Please design the piece that joins rail block, drive belt and blade beam in a metal printer's recoater. It travels 300 mm at 200 mm/s in argon and metal dust.

Datum: centre of the rail block's mounting face.
- Block: 32 mm high, four M3 threads on a 25 mm square.
- Beam: its end, 16 mm deep and 24 mm high, is centred 15.5 mm along the rail toward the machine's rear (left, as one looks at the face) and 44 mm down, 12 mm in front of the face. Two M5 threads, 12 mm apart vertically.
- Belt: 9 mm wide, 1.4 mm thick without teeth, from 2 mm in front of the face to 7 mm behind it; underside 30.4 mm up. A 16 mm long clamp with two M3 screws holds it from above; its grooves take five of the belt's teeth.
- End buffers: 10 mm across, 344 mm apart, 6 mm in front of the face.
- A gas nozzle's top passes 60 mm down.

The motor peaks at 105 N; the blade may catch 226 mm out along the beam. Build 60 yearly.

Belt above, block in the middle and beam below suggest one upright plate. It is milled from 6061, 12 mm thick.

The buffers set its width: 344 mm between them less 300 mm of travel leaves 44 mm. Its lower edge is 56 mm below the datum, which supports the beam's full height and clears the nozzle by 4 mm.

A 16 mm wide finger on top reaches back over the rail block, 4 mm above it, to the belt. A step 1.4 mm deep takes the belt's back. The clamp therefore bears on metal and belt at one level, with two M3 threads beside the belt.

The block's screws are sunk from the front, and the beam's from the back. The beam must therefore go on before the carriage is screwed to its block.

If the blade catches at its far end, the plate is twisted by 105 x 226 = 23.7 N m. In the full section between beam and block that gives 23,700 / (0.27 x 44 x 12²) = 14 MPa.

CAD program (CadQuery, mm):

```python
"""Recoater carriage, in the machine's coordinates: x runs right, y to the machine's rear, z up.

The brief's datum is at (354, 380, 650). The plate's front is its left face, its back the right one.
"""

import math
import cadquery as cq


def span(size, middle=0):
    return middle - size / 2, middle + size / 2


def grown(ends, by):
    return ends[0] - by, ends[1] + by


def mid(ends):
    return (ends[0] + ends[1]) / 2


def length_of(ends):
    return ends[1] - ends[0]


PITCH = {3: 0.5, 4: 0.7, 5: 0.8, 6: 1, 8: 1.25, 16: 2}
CLEARANCE = {3: 3.4, 4: 4.5, 5: 5.5, 6: 6.6, 8: 9}
CAP_HEAD = {3: 5.5, 4: 7, 5: 8.5, 6: 10, 8: 13}
ROOM_X = (71, 370)
RAIL_HEIGHT = 16
PARK_Y = 380
GUIDE_Z = 650
GUIDE_BLOCK_GRIP = 8.5
CARRIAGE_X, CARRIAGE_Y = (ROOM_X[1] - RAIL_HEIGHT - 12, ROOM_X[1] - RAIL_HEIGHT), span(44, PARK_Y)
BELT_PITCH, PULLEY_TEETH, BELT, BELT_X = 3, 18, 1.4, (352, 361)  # 3M belt, 9 wide, 248 teeth
PULLEY = round(BELT_PITCH * PULLEY_TEETH / math.pi - 0.76, 2)
PULLEY_Z = 690
BELT_RUN_Z = (PULLEY_Z - PULLEY / 2 - BELT, PULLEY_Z - PULLEY / 2)
BELT_CLAMP_LENGTH, BELT_CLAMP_GRIP = 10, 4
BLADE_Y = span(3, PARK_Y - 4)
HOLDER_Y, BEAM_Z = (BLADE_Y[1], BLADE_Y[1] + 10), (594, 618)
BEAM_Y = (HOLDER_Y[1], HOLDER_Y[1] + 16)
BEAM_GRIP = 6.5

left, right = CARRIAGE_X
top = GUIDE_Z + 20

plate = (
    cq.Workplane("XY", origin=(mid(CARRIAGE_X), PARK_Y, BEAM_Z[0]))
    .rect(length_of(CARRIAGE_X), length_of(CARRIAGE_Y))
    .extrude(top - BEAM_Z[0])
)

belt_seat = (
    cq.Workplane("XZ", origin=(0, PARK_Y + 8, 0))
    .polyline([
        (left, top), (BELT_X[1], top), (BELT_X[1], BELT_RUN_Z[0]), (BELT_X[0] - 0.5, BELT_RUN_Z[0]),
        (BELT_X[0] - 0.5, BELT_RUN_Z[1]), (left, BELT_RUN_Z[1]),
    ])
    .close()
    .extrude(16)
)

part = plate.union(belt_seat)

# Guide block screws, heads sunk in the left face
part = (
    part.copyWorkplane(cq.Workplane("ZY", origin=(left, PARK_Y, GUIDE_Z)))
    .rarray(25, 25, 2, 2)
    .cboreHole(CLEARANCE[3], CAP_HEAD[3] + 1, right - left - GUIDE_BLOCK_GRIP)
)

# Beam screws, heads sunk in the right face
part = (
    part.copyWorkplane(cq.Workplane("YZ", origin=(right, 0, 0)))
    .pushPoints([(mid(BEAM_Y), z) for z in grown(BEAM_Z, -6)])
    .cboreHole(CLEARANCE[5], CAP_HEAD[5] + 1, right - left - BEAM_GRIP)
)

# Tapped holes of the belt clamp, three pitches deeper than its screws reach
part = (
    part.copyWorkplane(cq.Workplane("XY", origin=(0, 0, BELT_RUN_Z[1])))
    .pushPoints([(left + 4.5, y) for y in span(8, PARK_Y)])
    .hole(3, math.ceil(BELT_CLAMP_LENGTH - BELT_CLAMP_GRIP + 3 * PITCH[3]))
)

result = part
```
